Each half of a leather watch band gets a raised, padded top next to the case. Design the skin that forms it; 100,000 a year are needed. The datum is the band's outer surface, which curves at 25.5 mm radius, and lengths start above the bar at the case.

- The band is 19.8 mm wide.
- A soft strip lies under the middle: 10 mm wide, 1 mm thick, 41 mm long.
- Two rows of stitches, 16 mm apart, sew the skin to the band with 0.55 mm thread. They should lie low, so that sleeves don't rub them.
- The nearest hole or keeper is 55 mm along.
- It must match the band in look and feel, and stand sweat and rubbing.

To match the band it is leather, but only 0.5 mm thick, so that it stretches over a former without pleats. The former gives it the padding's shape.

The middle swells by 1.2 mm over a width of nearly 14 mm, which takes the soft strip, and rounds down at both ends. Along each edge runs a small welt, 0.25 mm high and 9.2 mm from the middle. Between swell and welt lies a valley about 1.6 mm wide. The stitches, 8 mm from the middle, sit in it below the swell, which takes the rubbing.

The cover is as wide as the band, 19.8 mm, so the edges line up. It spans 110 degrees of the curve, 49 mm along the band, and so stops 6 mm short of the nearest hole or keeper.

The swell stops short of the cover's two ends, and leaves a flat hem of about 2 mm at each, which is cemented to the band. Between the rows of stitches nothing else holds the ends. With a swell 2 mm longer at each end, the hollow under it would stop only 0.17 mm before the cut edge, which leaves nothing to cement, so the ends could lift, catch on sleeves and let sweat in. The hollow is still over 44 mm long, enough for the 41 mm strip. The welts are hollow too, and open at both ends, with only 0.24 mm of flat skin outside them. They must be filled with flexible cement as the cover is laid on, so that sweat stays out and the long edges hold.

The model, in FreeCAD:

```python
"""Strap cover. The origin is the centre of the band's curve, y runs across the band and z through the cover's middle; the end above the bar lies 55 degrees from z."""

import math

import FreeCAD as App
import Part
from FreeCAD import Vector

O = Vector(0, 0, 0)
Y = Vector(0, 1, 0)


def polar(r, angle, about=O):
    a = math.radians(angle)
    return about + Vector(r * math.cos(a), 0, r * math.sin(a))


STRAP_W = 19.8
STRAP_T = 1
LOOP_R = 25
COVER_T = 0.5
COVER_ANGLE = 110
PAD_HALF = 7
PAD_H = 1.2
WELT_X = 9.2
WELT_H = 0.25


def band(r, half_angle, width):
    """A round-ended strip along an arc about the origin, with its middle on z."""
    w = width / 2
    start, end = 90 - half_angle, 90 + half_angle
    arcs = [
        Part.Arc(polar(r + w, start), polar(r + w, 90), polar(r + w, end)),
        Part.Arc(polar(r + w, end), polar(w, end + 90, polar(r, end)), polar(r - w, end)),
        Part.Arc(polar(r - w, end), polar(r - w, 90), polar(r - w, start)),
        Part.Arc(polar(r - w, start), polar(w, start - 90, polar(r, start)), polar(r + w, start)),
    ]
    return Part.Face(Part.Wire([arc.toShape() for arc in arcs]))


COVER_R = LOOP_R + STRAP_T / 2


def padding(grow):
    """The swell of the strap's top and the welt along each edge, round the y axis with their middle on z."""
    sunk = 0.3
    centre = Vector(COVER_R - sunk, 0, 0)
    ellipse = Part.Ellipse(
        centre + Vector(0, PAD_HALF + grow, 0),
        centre + Vector(PAD_H + grow + sunk, 0, 0),
        centre,
    )
    swell = Part.Face(Part.Wire(ellipse.toShape())).revolve(O, Y, 360)
    strip = band(COVER_R - 1, COVER_ANGLE / 2 - 9.5, 2 * (PAD_H + grow + 1.05))  # leaves a flat hem at each end, to cement
    strip = strip.translated(Y * -STRAP_W).extrude(Y * (2 * STRAP_W))
    welts = [
        Part.makeTorus(COVER_R - sunk, WELT_H + grow + sunk, Vector(0, y, 0), Y)
        for y in (-WELT_X, WELT_X)
    ]
    return swell.common(strip).multiFuse(welts)


inner = Part.Arc(
    polar(COVER_R, 90 - COVER_ANGLE / 2),
    polar(COVER_R, 90),
    polar(COVER_R, 90 + COVER_ANGLE / 2),
).toShape()
outer = Part.makePolygon([
    polar(COVER_R, 90 + COVER_ANGLE / 2),
    polar(2 * COVER_R, 90 + COVER_ANGLE / 2),
    polar(2 * COVER_R, 90),
    polar(2 * COVER_R, 90 - COVER_ANGLE / 2),
    polar(COVER_R, 90 - COVER_ANGLE / 2),
])
sector = Part.Face(Part.Wire([inner] + outer.Edges))
sector = sector.translated(Y * (-STRAP_W / 2)).extrude(Y * STRAP_W)

result = (
    Part.makeCylinder(COVER_R + COVER_T, STRAP_W, Vector(0, -STRAP_W / 2, 0), Y)
    .fuse(padding(COVER_T))
    .cut(padding(0))
    .common(sector)
    .removeSplitter()
)
Part.show(result)
```
